When work is milled between centres on a dividing head, something must carry the spindle's rotation to the work.

The spindle holds a plain dead centre. Outside the spindle it has a cylinder 18 mm in diameter with 14 mm of usable length before its point. The work carries an ordinary lathe carrier whose bent tail, up to 11 mm thick, lies parallel to the axis about 45 mm out. The tail must be driven both ways without rattle, since any slack spoils the division.

Worst torque is 20 Nm, or 440 N at the tail. The table is 100 mm below the axis. Users fit and remove the part often, with hand tools. One goes with each of 1,500 heads a year.

A flat arm clamped on the dead centre is enough. It is 12 mm thick, to fit the 14 mm of cylinder, and reaches 55 mm from the axis, well clear of the table.

The 18 mm bore sits in a rounded end 32 mm wide, and an M6 screw from the side clamps it. At 10 Nm that screw presses with about 10 kN; gripping on two sides at friction 0.12 it holds about 22 Nm. That is close to the 20 Nm asked, so it is still to be tested.

The other end is a fork with a 12 mm slot, open outward. A second M6 screw, 45 mm out, pins the tail against the far side and removes the slack. Each prong is 10 mm thick: 440 N acting 15 mm from the root gives about 33 MPa. The screw's own push also spreads the prongs: at 10 Nm, as on the clamp screw, its 10 kN would give 750 MPa and bend them open. With the 440 N on top they yield from about 2.7 Nm, which a user with an ordinary key passes easily. So this screw must be a knurled thumb screw, M6 x 20, tightened by fingers only, to about 1 Nm. That presses with about 1 kN, still more than the 440 N, and the two together give about 108 MPa, so S235 with its yield point of 235 MPa will do. The user's instructions must give both torques. The outline is milled from flat bar, and the slot's round bottom suits the cutter.

CAD program (FreeCAD, mm):

```python
"""Driving dog. One screw clamps it on the dead centre, the other holds the carrier's tail in the fork."""

import FreeCAD as App
import Part
from FreeCAD import Vector

Y = Vector(0, 1, 0)
DEAD_D = 18
DOG_W, DOG_T, DOG_REACH, DOG_FORK, DOG_FORK_FROM, DOG_SCREW_X = 32, 12, 55, 12, 30, 45  # the fork takes the tail of a lathe carrier
SCREW_D = 6
SCREW_DEPTH = (DOG_W - DOG_FORK) / 2 + 2


def dog_body():
    body = Part.makeCylinder(DOG_W / 2, DOG_T).fuse(
        Part.makeBox(DOG_REACH, DOG_W, DOG_T, Vector(0, -DOG_W / 2, 0)))
    fork = Part.makeCylinder(DOG_FORK / 2, DOG_T + 2, Vector(DOG_FORK_FROM, 0, -1)).fuse(
        Part.makeBox(DOG_REACH, DOG_FORK, DOG_T + 2, Vector(DOG_FORK_FROM, -DOG_FORK / 2, -1)))
    body = body.cut(fork).removeSplitter()
    # upright edges at the ends of the prongs
    corners = [e for e in body.Edges
               if e.CenterOfMass.x > DOG_REACH - 0.01 and abs(e.CenterOfMass.z - DOG_T / 2) < 0.01]
    return body.makeFillet(2, corners)


centre = Part.makeCylinder(DEAD_D / 2, DOG_T + 2, Vector(0, 0, -1))
# each screw hole starts 1 mm outside the dog
screws = [Part.makeCylinder(SCREW_D / 2, SCREW_DEPTH + 1, Vector(x, DOG_W / 2 + 1, DOG_T / 2), -Y)
          for x in (0, DOG_SCREW_X)]

dog = dog_body().cut(centre)
for screw in screws:
    dog = dog.cut(screw)

result = dog.removeSplitter()
Part.show(result)
```
